The front panel of a generator holds all its electrical controls. Datum is on its face, midway between its four screws, x to the right and y up.

It fits between two frame uprights with 385 mm between them. Four M5 screws at (±184, ±33) go into welded brackets, whose position can be out by 0.7 mm. A rail ends 53 mm above the datum.

Fitted from the front or back:
- snap-in switch with a 13.8 x 20.8 mm body, at (-118, 7)
- M10 breakers at (-60, 14) and (-30, 14)
- posts with 7 mm collars at (-60, -12) and (-30, -12)
- 35 mm outlet at (16, 2), with M4 screws 30.15 mm above and below
- meter with a 36 mm barrel at (65, -4), and M3 studs 17 mm left and down, and 17 mm right and up, from its centre
- M10 lamps at (56, 26) and (86, 26)

A terminal box hangs on M6 studs at (±149, 0). A third M6 stud, at (-92, -22) inside the box, takes the earth leads. A plug is pushed into the outlet with 130 N. Outdoor use; the panel must be earthed. 50,000 a year.

A wide, thin plate pushed in the middle needs folded edges more than thickness. I use 1.2 mm DC01, 382 mm long, with a flange turned back 16 mm along the top and a slanting lip along the bottom. The top edge stops 2 mm under the rail.

With 130 N in mid-span between the screws, the moment is 130 x 368 / 4 = 11,960 N mm. The section through the outlet's hole keeps about 110 mm³, so the stress is near 110 MPa and the panel gives about 0.4 mm. A flat plate of this thickness would bend far more. Local dishing round the outlet isn't in this sum.

The four screw holes are 6.5 mm for M5, which takes up the brackets' error. Holes for the controls follow their bodies with 0.2 to 1 mm of play. Two columns of 12 x 2.5 mm slots stand near the ends, beside the terminal box.

A progressive die pierces all holes in the flat and then folds both edges. Steel also lets the M6 studs be welded on and carries the earth. The powder coat follows, with the contact places masked.

The model, in FreeCAD:

```python
"""Panel."""

import math
import FreeCAD as App
import Part
from FreeCAD import Vector

CLEAR = {3: 3.4, 4: 4.5, 5: 5.5, 6: 6.6, 8: 9}
WIDE = {5: 6.5, 6: 8}  # for screws that meet a weldment
PANEL_LENGTH = 382
# a bent section: its middle line, thickness and inside radius
PANEL_LINE, PANEL_T, PANEL_R = [(50.5, -16), (50.5, -0.6), (-54, -0.6), (-66, -9)], 1.2, 1.5
PANEL_SCREW_X, PANEL_SCREW_Y = 184, 33
VENT_X, VENT_PITCH, VENTS, VENT = 164, 9.7, (8, 7), (12, 2.5)
SWITCH_AT, SWITCH_HOLE = (-118, 7), (14, 21)
BREAKERS_AT, POSTS_AT, LAMPS_AT = [(-60, 14), (-30, 14)], [(-60, -12), (-30, -12)], [(56, 26), (86, 26)]
SOCKET_AT = (16, 2)
SOCKET_D = 35
SOCKET_SCREWS = 60.3
METER_AT = (65, -4)
METER_BARREL = 36
METER_STUDS = [(-17, -17), (17, 17)]
POST_HOLE, NECK_HOLE_D = 7, 10.3

# the cutters run past both faces of the sheet
CUT_Z, CUT_H = -2 * PANEL_T, 3 * PANEL_T


def corners(x, y):
    return [(-x, -y), (x, -y), (-x, y), (x, y)]


def folded(line, t, r, length):
    """A length of bent sheet, centred on the plane of its section."""
    (front, foot), (_, top), (bend, _), (back, low) = line
    h = t / 2
    slope = math.atan2(top - low, bend - back)
    sin, cos = math.sin(slope), math.cos(slope)
    # centres of the two bends
    front_y, back_y, z = front - h - r, bend + (r + h) * math.tan(slope / 2), top - h - r

    def point(y, z):
        return Vector(-length / 2, y, z)

    def arc(y, radius, start, end):
        # angles are measured from straight up, towards the back
        return Part.Arc(*[point(y - radius * math.sin(a), z + radius * math.cos(a))
                          for a in (start, (start + end) / 2, end)]).toShape()

    outer_front = arc(front_y, r + t, -math.pi / 2, 0)
    outer_back = arc(back_y, r + t, 0, slope)
    inner_back = arc(back_y, r, slope, 0)
    inner_front = arc(front_y, r, 0, -math.pi / 2)
    outer_end = point(back - h * sin, low + h * cos)
    inner_end = point(back + h * sin, low - h * cos)
    outer_foot, inner_foot = point(front + h, foot), point(front - h, foot)
    section = Part.Wire([
        Part.makeLine(outer_foot, point(front + h, z)),
        outer_front,
        Part.makeLine(point(front_y, top + h), point(back_y, top + h)),
        outer_back,
        Part.makeLine(point(back_y - (r + t) * sin, z + (r + t) * cos), outer_end),
        Part.makeLine(outer_end, inner_end),
        Part.makeLine(inner_end, point(back_y - r * sin, z + r * cos)),
        inner_back,
        Part.makeLine(point(back_y, top - h), point(front_y, top - h)),
        inner_front,
        Part.makeLine(point(front - h, z), inner_foot),
        Part.makeLine(inner_foot, outer_foot),
    ])
    return Part.Face(section).extrude(Vector(length, 0, 0))


def slot(x, y, length, width):
    """A cutter for a round-ended slot along X."""
    a, r = (length - width) / 2, width / 2
    outline = Part.Wire([
        Part.makeLine(Vector(x - a, y - r, CUT_Z), Vector(x + a, y - r, CUT_Z)),
        Part.Arc(Vector(x + a, y - r, CUT_Z), Vector(x + a + r, y, CUT_Z), Vector(x + a, y + r, CUT_Z)).toShape(),
        Part.makeLine(Vector(x + a, y + r, CUT_Z), Vector(x - a, y + r, CUT_Z)),
        Part.Arc(Vector(x - a, y + r, CUT_Z), Vector(x - a - r, y, CUT_Z), Vector(x - a, y - r, CUT_Z)).toShape(),
    ])
    return Part.Face(outline).extrude(Vector(0, 0, CUT_H))


PANEL_SCREWS = corners(PANEL_SCREW_X, PANEL_SCREW_Y)
PANEL_HOLES = [*[(at, WIDE[5]) for at in PANEL_SCREWS], *[(at, NECK_HOLE_D) for at in BREAKERS_AT + LAMPS_AT],
               *[(at, POST_HOLE + 0.2) for at in POSTS_AT], (SOCKET_AT, SOCKET_D + 0.4), (METER_AT, METER_BARREL + 1)]
SOCKET_BOLTS = [(SOCKET_AT[0], SOCKET_AT[1] + side * SOCKET_SCREWS / 2) for side in (-1, 1)]
METER_BOLTS = [(METER_AT[0] + x, METER_AT[1] + y) for x, y in METER_STUDS]
PANEL_HOLES += [(at, CLEAR[4]) for at in SOCKET_BOLTS] + [(at, CLEAR[3]) for at in METER_BOLTS]
PANEL_VENTS = [(x, PANEL_SCREW_Y - k * VENT_PITCH) for x, count in zip((-VENT_X, VENT_X), VENTS) for k in range(count)]

holes = [Part.makeCylinder(d / 2, CUT_H, Vector(x, y, CUT_Z)) for (x, y), d in PANEL_HOLES]
holes += [slot(x, y, *VENT) for x, y in PANEL_VENTS]

switch = Part.makeBox(*SWITCH_HOLE, CUT_H, Vector(SWITCH_AT[0] - SWITCH_HOLE[0] / 2,
                                                  SWITCH_AT[1] - SWITCH_HOLE[1] / 2, CUT_Z))
switch = switch.makeFillet(0.5, [e for e in switch.Edges if e.BoundBox.ZLength > CUT_H / 2])

result = folded(PANEL_LINE, PANEL_T, PANEL_R, PANEL_LENGTH).cut(holes + [switch])
Part.show(result)
```
